We need the skin that closes a camera drone's underside and holds up its heat sink. Aircraft coordinates in mm: x port, y aft, z up.

- Frame floor: z 30, 51.2 wide from y -88 to 16, then about 47 wide to 48. Bosses for 1.7 mm screws at (±19.5, -76), (±23.9, -36) and (±23.9, 11).
- Heat sink: 40 wide, y -63.5 to 46, with fins below. Its side ledges reach x ±20.95, undersides at z 23.4.
- Blower: 25 wide, blowing down through an open bay at y -80.5 to -85.5. The air must go aft.
- Gimbal dampers: two rubber barbs, 5 wide, hang from the frame at (±18.5, -88.5) down to z 28.9.
- Tail: hinge ears begin at z 48.1 on both sides of a battery tunnel 47 to 47.6 wide. Close the space below them.
- Through each side passes an 8.8 mm hinge sleeve with five thin leads, at (±31, 32, 39.3), pointing 22° forward of sideways.
- A 1.5 mm hexagon key must reach a screw from below at (±30.1, 39.3).

Load: the heat sink and the squeeze of its pads. 100,000 a year, outdoors.

This is a large visible skin under little load, so it is moulded in PC-ABS with 1.1 mm walls.

An opening 40.3 mm wide lets the fins out. The floor beside it runs 0.8 mm under each ledge, so the shell's six screws also hold the heat sink. The screw heads sit in cups, on 1.2 mm of material right under the frame's floor.

A cross wall 25.8 mm wide stands below the blower's front edge and turns the air aft.

At the tail two cheeks rise to z 48, 0.1 mm short of the ears. A notch 15 to 17 mm wide in each clears sleeve and leads, and a 2 mm hole admits the key. The cheeks' front edges lean about 3°, because the mould's halves shut along them and upright faces would rub.

The part in build123d (millimetres):

```python
"""Bottom shell."""

import math
from functools import cache
from build123d import *

WALL = 1.1
DRAFT = 0.7
SEAM_GAP = 0.1
CLEAR = 2.0
WELL = 3.8
BELLY_Z = 22.3
FLOOR_Z = 30
SEAM_Z = 78
BAY_Y = -80.5
EAR_Z = 48.1
CHEEK_Y = 17  # the cheek's front edge leans 3 degrees
CHEEK_LEVELS = [
    (25.5, [(18, 16.45), (22.5, 16.45), (23, 21), (24.2, 39, 1), (20, 46.6), (18, 46.6)]),
    (FLOOR_Z + 0.4, [(18, 16.7), (25.65, 16.7), (26.3, 21), (33.5, 38.9, 1), (22, 49.2), (18, 49.2)]),
    (EAR_Z - SEAM_GAP, [(18, 17.7), (26.2, 17.7), (26.55, 21), (34.9, 41.7, 1), (22, 51.5), (18, 51.5)]),
]
BELLY_LEVELS = [(BELLY_Z, 21.6, -65, 46.4, 1.6), (27.4, 25.2, -90.3, 48.4, 4), (FLOOR_Z, 25.6, -91.1, 49.1, 4)]
RIB_Y = (-56, -36, 11)
BELLY_SCREWS = [(19.5, -76), (23.9, RIB_Y[1]), (23.9, RIB_Y[2])]
SINK_X = 20
SINK_Y = (-63.5, 46)
SINK_Z = 23.4
FAN = (25, 5)
REAR_HINGE = (31, 32, 39.3)
REAR_TOE = 22
REAR_POST_SCREWS = [(-2.6, -6.4), (-3.6, 6.4)]
DAMPERS = [(20.5, -110, SEAM_Z), (18.5, -88.5, FLOOR_Z + 1.2)]
SIDE = Plane.YZ  # sketches in y and z, extruded along x


def tan(degrees):
    return math.tan(math.radians(degrees))


def outline(points, at=Plane.XY, z=0.0, soft=0.0, arcs=False):
    """A closed wire through (u, v) or (u, v, soft); each corner is eased over that length."""
    spots = [at.from_local_coords((p[0], p[1], z)) for p in points]
    bends = []
    for k, here in enumerate(spots):
        before, after = spots[k - 1] - here, spots[(k + 1) % len(spots)] - here
        ease = min(points[k][2] if len(points[k]) > 2 else soft, 0.48 * before.length, 0.48 * after.length)
        bends.append((here + before.normalized() * ease, here, here + after.normalized() * ease, ease))
    edges = []
    for (start, here, end, ease), following in zip(bends, bends[1:] + bends[:1]):
        if ease:
            edges.append(Edge.make_tangent_arc(start, here - start, end) if arcs else Edge.make_bezier(start, here, end))
        edges.append(Edge.make_line(end, following[0]))
    return Wire(edges)


def inset(points, by):
    """The polygon with every side moved inward."""
    ring = points[1:] + points[:1]
    way = math.copysign(1, sum(a[0] * b[1] - b[0] * a[1] for a, b in zip(points, ring)))
    normals = [Vector(a[1] - b[1], b[0] - a[0]).normalized() * way for a, b in zip(points, ring)]
    moves = [(normals[k - 1] + n) * (by / (1 + normals[k - 1].dot(n))) for k, n in enumerate(normals)]
    return [(p[0] + m.X, p[1] + m.Y, *(max(s - 0.7 * by, 0.3) for s in p[2:])) for p, m in zip(points, moves)]


def whole(half):
    """A polygon from its half at +x."""
    return half + [(-p[0], *p[1:]) for p in reversed(half) if p[0]]


def rect(u0, u1, v0, v1, *corner):
    return [(u0, v0, *corner), (u1, v0, *corner), (u1, v1, *corner), (u0, v1, *corner)]


def stack(levels, at=Plane.XY, soft=0.0, ruled=True):
    """A solid through polygons, each given with its height."""
    return Solid.make_loft([outline(points, at, z, soft) for z, points in levels], ruled)


def prism(points, z0, z1, draft=0.0, at=Plane.XY):
    """The polygon at z0 drawn to z1, growing smaller by the draft."""
    foot = outline(points, at, z0, arcs=True)
    if not draft:
        return Solid.extrude(Face(foot), at.z_dir * (z1 - z0))
    return Solid.make_loft([foot, outline(inset(points, abs(z1 - z0) * tan(draft)), at, z1, arcs=True)], True)


def slab(x0, x1, y0, y1, z0, z1, draft=0.0, r=0.0, at=Plane.XY):
    return prism(rect(x0, x1, y0, y1, *([r] if r else [])), z0, z1, draft, at)


def peg(u, v, d, z0, z1, draft=0.0, at=Plane.XY):
    """A round pin, boss or hole, d across at z0."""
    foot = Plane(at.from_local_coords((u, v, z0)), at.x_dir, at.z_dir * math.copysign(1, z1 - z0))
    high = abs(z1 - z0)
    return Solid.make_cone(d / 2, d / 2 - high * tan(draft), high, foot) if draft else Solid.make_cylinder(d / 2, high, foot)


def pair(*solids):
    """Each solid and its twin on the other side."""
    return [twin for s in solids for twin in (s, s.mirror(Plane.YZ))]


def both(places):
    return [(side * p[0], *p[1:]) for p in places for side in (1, -1)]


REAR_AXLE = Pos(REAR_HINGE) * Rot(0, 0, -REAR_TOE)  # x is the hinge's axis


def rear_post_screws():
    return [tuple((REAR_AXLE * Pos(s, t, 0)).position)[:2] for s, t in REAR_POST_SCREWS]


def belly(wall=0.0):
    rise = (wall, wall, 3 * wall)
    plan = lambda x, y0, y1, r: whole([(x, y0, r), (x, y1 - 1.6 * r, 0.8), (x - 0.95 * r, y1, 0.8)])
    return stack([(z + up, inset(plan(*sizes), wall * k)) for (z, *sizes), up, k in zip(BELLY_LEVELS, rise, (0.4, 0.9, 1))])


def cheek(wall=0.0):
    """The bottom shell's rise under a rear hinge."""
    rise = (wall, wall / 2, 2 * wall)
    return stack([(z + up, [(14, p[1]) if wall and p[0] == 18 else q for p, q in zip(points, inset(points, wall * k))]) for (z, points), up, k in zip(CHEEK_LEVELS, rise, (0.5, 1, 1))])


def hinge_notch():
    """Where a rear hinge's sleeve and leads pass through the cheek."""
    return prism(whole([(7.55, -7.9, 7), (8.3, 5.5), (8.5, 7), (8.8, 12)]), -3, 3, at=Plane(REAR_AXLE * SIDE.location))


def damper_notch():
    """Room for a lower damper's barb"""
    x, y, _ = DAMPERS[1]
    return slab(x - 2.7, x + 2.7, y - 4, y, FLOOR_Z - 1.3, FLOOR_Z + 1, -1)


@cache
def make_bottom_shell():
    cups, (wide, deep) = both(BELLY_SCREWS), FAN
    x, y = wide / 2 - 0.6, BAY_Y - deep + 0.4
    baffle = [slab(-x - 1, x + 1, y - 1, y, FLOOR_Z, 24, -1), *pair(slab(x, x + 1, y - 1, BAY_Y + 1, FLOOR_Z, 24, -1), slab(x, 26, BAY_Y, BAY_Y + 1, FLOOR_Z, 24, -1))]
    with BuildPart() as shell:
        add(belly())
        add(pair(cheek()))
        add(belly(WALL).cut(*pair(slab(23.55, 27, CHEEK_Y - 0.6, CHEEK_Y + 2.15, 20, 40))), mode=Mode.SUBTRACT)
        add(pair(cheek(WALL) & slab(10, 40, CHEEK_Y + 2.05, 47.4, 20, 60, -DRAFT / 1.2)), mode=Mode.SUBTRACT)
        add(slab(-23.65, 23.65, 10, 60, FLOOR_Z, 55, -1), mode=Mode.SUBTRACT)  # the tunnel lies between the cheeks
        add(pair(hinge_notch(), peg(*rear_post_screws()[1], 2, 36, 25)), mode=Mode.SUBTRACT)  # a key reaches each rear post's aft screw
        add([wall & belly(0.3) & slab(-30, 30, -95, -70, 20, FLOOR_Z - 0.1) for wall in baffle])  # turns the blower's air aft
        add([peg(x, y, WELL + 2, FLOOR_Z, 23, -1) & belly(0.3).fuse(slab(-24.9, 24.9, -85, 15, 29, 31)) for x, y in cups])
        add([peg(x, y, WELL - 0.3, FLOOR_Z - 1.2, 20, -1) for x, y in cups] + [peg(x, y, CLEAR, 27, 31) for x, y in cups], mode=Mode.SUBTRACT)
        add(slab(-SINK_X - 0.15, SINK_X + 0.15, SINK_Y[0] - 0.15, 52, 20, SINK_Z + WALL + 0.15, r=1), mode=Mode.SUBTRACT)
        add(pair(damper_notch()), mode=Mode.SUBTRACT)
    return shell.part


result = make_bottom_shell()
```
